Inside a sealed charging box, each of two cables needs a grip, so that a tug never reaches its screw terminals. The lower half of the grip is part of the box; this is the upper half. Datum: the cable's axis, midway between two screw bosses.

- Cable: soft sheath, 12.5 mm across.
- Below it, two cradles bite 1 mm into the sheath. They cover 4.3 mm of cable to either side of the datum.
- Bosses: 7.2 mm across, 13.5 mm to each side of the axis, with their tops 1 mm below it. They take 3.5 mm thread-forming screws.
- The cable must stay in line with its entry.
- Load: 150 N along the cable, from any tug outside.
- A rubber boot begins 7.6 mm from the datum, toward the box wall.
- A workshop must be able to change the cable with hand tools.
- 40,000 a year.

A strip bent into a saddle does this job with two screws. Its crown stands 5.3 mm above the cable's axis while the sheath's radius is 6.25, so it bites about 1 mm, as deep as the cradles do from below. The cable therefore stays in line.

The feet bottom on the bosses. That fixes the squeeze by shape, and not by how hard someone turns the screws.

The legs slope at 60° and also touch the sheath, 5.95 mm from its axis, so the grip reaches round the upper side. The strip is 9 mm wide to press over both cradles, and its edge stays 3.1 mm clear of the boot.

At 40,000 a year a progressive die pays. It cuts and bends 1.5 mm stainless steel 304, whose cut edges need no plating. Tumbling takes off burrs that could cut the sheath. The 3.8 mm holes start 2.4 mm from the bends, so bending doesn't pull them oval.

CAD program (OpenSCAD, mm):

```openscad
// Cable clamp.

$fn = 96;

// each step of the run: [flat, angle, inner radius]
SADDLE_RUN = [[1.8, -60, 3.5], [3.5, 60, 1.5], [9.2, 0, 0]];
SADDLE_T = 1.5;
SADDLE_W = 9;
SADDLE_HOLES = [-13.5, 13.5];
SADDLE_HOLE = 3.8;

// Points [place, heading] along the underside of a run, after its start.
function stations(run, t, i = 0, place = [0, 0], heading = 0) =
    i == len(run) ? [] :
    let (
        flat = run[i][0],
        angle = run[i][1],
        radius = run[i][2],
        bend = place + flat * [cos(heading), sin(heading)],
        r = angle > 0 ? radius + t : -radius,
        centre = bend + r * [-sin(heading), cos(heading)],
        n = ceil($fn * abs(angle) / 360),
        arc = angle == 0 ? [] : [
            for (k = [1:n])
                let (a = heading + angle * k / n)
                [centre + r * [sin(a), -cos(a)], a]
        ],
        end = angle == 0 ? bend : arc[n - 1][0]
    )
    concat([[bend, heading]], arc, stations(run, t, i + 1, end, heading + angle));

function reversed(points) = [for (i = [len(points) - 1:-1:0]) points[i]];
function mirrored(points) = [for (p = points) [-p[0], p[1]]];

// A strip bent from x = 0 as run says, and toward -x alike; the underside of its middle is z = 0.
module folded(run, t, width) {
    path = stations(run, t);
    under = [for (s = path) s[0]];
    top = [for (s = path) s[0] + t * [-sin(s[1]), cos(s[1])]];

    rotate([90, 0, 0])
        linear_extrude(height = width, center = true)
            polygon(concat(under, reversed(top), mirrored(top), reversed(mirrored(under))));
}

module saddle() {
    difference() {
        rotate([0, 0, 90])
            folded(SADDLE_RUN, SADDLE_T, SADDLE_W);
        for (y = SADDLE_HOLES)
            translate([0, y, 0])
                cylinder(d = SADDLE_HOLE, h = 20, center = true);
    }
}

saddle();
```
